A servo motor's rear cover closes a room full of feedback electronics, and this part seals the joint against dust and splashes (IP64).

- Both joint faces are 190 mm square with 32 mm corner radii, centred on the shaft axis.
- The room's opening reaches 88 mm to each side and below the axis, and 83 mm above it. Its corners are cut at 45°, 11 mm inside the screw centres, and the cuts run into the sides with 14 mm radii.
- Four M8 screws pass at ±76 mm in both directions.
- A steel shim, 14 mm across and 1 mm thick, sits round each screw and sets the gap.
- Both faces are machined flat, but expect small unevenness.
- The motor's housing reaches 110 °C in service.
- The cover is opened for repairs.
- 1,500 a year.

The shims fix the gap at 1 mm, so the seal must be thicker than that and soft enough not to hold the cover off them. The housing's heat would leave neoprene or polyethylene foam flat for good, so I take closed-cell silicone foam, 1.5 mm thick. It is squeezed by a third, which takes up an uneven face, and the screws tighten on steel instead of on foam.

It is die cut from sheet in one stroke, so the outline can follow the joint freely: 190 mm square outside, and inside the same opening as the room. This leaves 7 mm of land at the sides and bottom and 12 mm at the top.

The four holes are 14.4 mm, 0.2 mm clear all round the shims, so no foam gets caught under them. Between each hole and the opening 3.8 mm of foam remains, the narrowest place in the seal. The holes also keep the loose shims in place while the cover goes on.

CAD program (FreeCAD, mm):

```python
"""Large gasket, drawn flat: the shaft axis is z, and y is up."""

import math
import FreeCAD as App
import Part
from FreeCAD import Vector

GASKET = 1.5
SHIM = {3: 6, 4: 8, 8: 14}  # DIN 988, outside

side, corner = 190, 32
tie, tie_at, cover_screw = 8, (76, 76), (8, 30)
# inside
wall, roof = 7, 5


def corners(x, y):
    return [(x, y), (-x, y), (-x, -y), (x, -y)]


def rounded(points):
    """A face through (x, y, corner radius)."""
    edges = []
    bends = corner_arcs(points)
    for (a, m, b), (following, _, _) in zip(bends, bends[1:] + bends[:1]):
        edges.append(Part.Arc(a, m, b).toShape())
        edges.append(Part.makeLine(b, following))
    return Part.Face(Part.Wire(edges))


def corner_arcs(points):
    """Start, middle and end of each corner's arc."""
    arcs = []
    for before, p, after in zip(points[-1:] + points[:-1], points, points[1:] + points[:1]):
        c, r = Vector(p[0], p[1], 0), p[2]
        u = (Vector(before[0], before[1], 0) - c).normalize()
        v = (Vector(after[0], after[1], 0) - c).normalize()
        half = u.getAngle(v) / 2
        middle = (u + v).normalize() * (r / math.sin(half) - r)
        arcs.append((c + u * (r / math.tan(half)), c + middle, c + v * (r / math.tan(half))))
    return arcs


def rear_room():
    """The mouth of the feedback room: the corners stay full for the tie rods and cover screws, and the roof is thick enough for blind threads under the sockets."""
    h = side / 2 - wall
    chamfer = 2 * h - 2 * tie_at[0] + (tie / 2 + wall) * math.sqrt(2)
    c, r = h - chamfer, wall * 2
    return [(h, c, r), (c + roof, h - roof, r), (-c - roof, h - roof, r), (-h, c, r),
            (-h, -c, r), (-c, -h, r), (c, -h, r), (h, -c, r)]


def gasket_outline():
    return [(x, y, corner) for x, y in corners(side / 2, side / 2)]


def gasket_holes():
    return [(x, y, SHIM[cover_screw[0]] + 0.4) for x, y in corners(*tie_at)]


seal = rounded(gasket_outline()).extrude(Vector(0, 0, GASKET))
seal = seal.cut(rounded(rear_room()).extrude(Vector(0, 0, GASKET)))
for x, y, d in gasket_holes():
    seal = seal.cut(Part.makeCylinder(d / 2, GASKET, Vector(x, y, 0)))

result = seal
Part.show(result)
```
